A toy robot's right arm hangs on this block, which turns on top of the torso and lets the arm swing. From its centre, x points outward, y back and z up.

Below, the torso's top lies at z = −6.3. An upright pin on the centre axis has a knurled end, 7 mm across and 3.4 mm long, to be held with its lower end at z = −6. On the inner side the block turns in a dish of 10.9 mm radius about the centre. A hub, 6.6 mm across and level with the centre, stands in that dish and ends 9 mm from the block's upright axis. The head's underside lies at z = 6.3. The arm's swing pin enters along x at y = −2.8, z = 0. Its journal is 3.96 mm thick and runs 10 mm inward from x = 6.3. An O-ring (2.5 × 1 mm) sits in a 2.5 mm groove at 5.7 to 7.1 mm; a retaining groove, 2.2 mm across, lies at 7.65 to 8.8 mm. A push at the hand puts 580 N mm on this journal. 200 are made yearly.

The dish and its hub set the size: a 12 mm cube with rounded edges has its corners 10.2 mm from the centre, so it turns inside 10.9 mm, and its upright edges pass 8.4 mm from the axis, 0.6 mm clear of the hub. It is sintered in PA12, with the running bore reamed.

The swing bore is 4 mm wide and ends at x = −4.2, 0.5 mm past the pin. Over 9.3 mm of bore, 580 N mm gives an edge pressure of about 6 × 580 / (4 × 9.3²) = 10 MPa, before the grooves are taken off. With them and the tip's chamfer off, the journal bears at 0.7 to 5.7, 7.1 to 7.65 and 8.8 to 9.7 mm. These lengths have a second moment of 43.7 mm³ about their common centre, 5.3 mm from the last edge, so the pressure there is 580 × 5.3 / (4 × 43.7) = 18 MPa. Sintered PA12 yields at about 45 MPa, so the bore holds.

The upright pin's pocket is 6.9 mm wide, for a tight fit, and 3.4 mm deep. Only 0.6 mm of nylon is left between it and the bore above, which is the price of two pins in so small a block.

A 1 mm hole from the underside takes a retaining pin through the second groove. It passes in front of the journal, where it clears the pocket by 1 mm; behind the journal it would run into it. The top front edge has a 1.3 mm bevel.

The model, in build123d:

```python
"""Right shoulder block: drawn as the left one, with x outward, then mirrored, so that outward is -x in the result."""

from math import radians, tan
from typing import NamedTuple
from build123d import *

GAP = 0.3  # between the faces of two links
EDGE_R = 0.3  # softened edges
SMALL_D, LARGE_D = 4, 6.5  # reamed bores: in neck and arms; in shoulder turn, hips and knees
SWING_L = 10
CROSS_D = {SMALL_D: 1, LARGE_D: 1.5}
CROSS_PAST = {SMALL_D: 3, LARGE_D: 4.4}  # from the journal's axis to their far end
CROSS_IN, CROSS_PLAY = 0.25, 0.15  # their axis lies so far inside the bore; along their groove and over its floor
TIP_LAND, TIP_ROOM = 1.2, 0.5  # of the journal beyond that groove; of a blind bore beyond the journal
LEAD_IN, MOUTH = 0.3, 0.4  # chamfers on the pins, and on the bores that take a ring
STUB_D, STUB_L = {SMALL_D: 6, LARGE_D: 7}, {SMALL_D: 2.5, LARGE_D: 3.4}  # the knurled end, pressed in warm like an insert
STUB_GRIP = 0.1  # tight in its pocket before the knurl is raised
DRILL_POINT = 118
BLOCK, BLOCK_BEVEL = 12, 1.3
SWING_Y = -2.8
LIFT_X = 11.8  # from the middle of the shoulder block
KNUCKLE_X0 = BLOCK / 2 + GAP - LIFT_X


def seat(at, axis, back):
    """The root of a journal: z along it, x toward the hidden face where its cross pin goes in."""
    return Plane(origin=at, z_dir=axis, x_dir=back)


TURN_SEAT = seat((0, 0, -BLOCK / 2), (0, 0, -1), (0, 1, 0))
SWING_SEAT = seat((KNUCKLE_X0, 0, 0), (-1, 0, 0), (0, 0, -1))


def cross_z(d, length):
    """The middle of the cross pin's groove along a journal."""
    return length - TIP_LAND - (CROSS_D[d] + CROSS_PLAY) / 2


class Socket(NamedTuple):
    """A bore and its cross hole, in the coordinates of the link that has them."""
    place: Location  # of the journal's seat
    d: float
    length: float  # of the journal
    back: float  # from the axis to the face where the cross pin goes in
    beside: int = -1  # the side of the journal, along the seat's y, on which that pin passes
    room: float = TIP_ROOM  # past the journal's tip

    @property
    def cross(self):
        """The far end of the cross pin; z points to the mouth of its hole."""
        return self.place * Pos(-CROSS_PAST[self.d], self.beside * (self.d / 2 - CROSS_IN), cross_z(self.d, self.length)) * Rot(0, 90, 0)


SWING_SOCKET = Socket(Pos(LIFT_X, SWING_Y, 0) * SWING_SEAT.location, SMALL_D, SWING_L, BLOCK / 2, beside=1)


def drilled_hole(d, depth):
    """A hole that stands on the plane z = 0, with the drill's point below it."""
    with BuildPart() as hole:
        with BuildSketch(Plane.XZ):
            Polygon((0, -d / 2 / tan(radians(DRILL_POINT / 2))), (d / 2, 0), (d / 2, depth), (0, depth), align=None)
        revolve(axis=Axis.Z)
    return hole.part


def chamfered_bore(d, depth, mouth):
    """A flat-bottomed hole from z = 0 upward, chamfered at its mouth."""
    with BuildPart() as hole:
        with BuildSketch(Plane.XZ):
            Polygon((0, 0), (d / 2 + mouth, 0), (d / 2, mouth), (d / 2, depth), (0, depth), align=None)
        revolve(axis=Axis.Z)
    return hole.part


def socket_room(socket):
    """The bore for a journal, and the hole for its cross pin."""
    with BuildPart() as room:
        with Locations(socket.place * Pos(0, 0, GAP)):
            add(chamfered_bore(socket.d, socket.length + socket.room - GAP, MOUTH))
        with Locations(socket.cross):
            add(drilled_hole(CROSS_D[socket.d], CROSS_PAST[socket.d] + socket.back + GAP))
    return room.part


def pocket(d):
    """The hole under a seat for a pin's knurled end."""
    with BuildPart() as hole:
        add(chamfered_bore(STUB_D[d] - STUB_GRIP, STUB_L[d], LEAD_IN / 2), rotation=(180, 0, 0))
    return hole.part


def make_left_shoulder_block():
    with BuildPart() as block:
        Box(BLOCK, BLOCK, BLOCK)
        chamfer(block.edges().filter_by(Axis.X).group_by(Axis.Z)[-1].sort_by(Axis.Y)[0], BLOCK_BEVEL)
        fillet(block.edges(), EDGE_R)
        with Locations(TURN_SEAT):
            add(pocket(LARGE_D), mode=Mode.SUBTRACT)
        add(socket_room(SWING_SOCKET), mode=Mode.SUBTRACT)
    return block.part


part = make_left_shoulder_block()

with BuildPart() as mirrored:
    add(part)
    mirror(about=Plane.YZ, mode=Mode.REPLACE)

result = mirrored.part
```
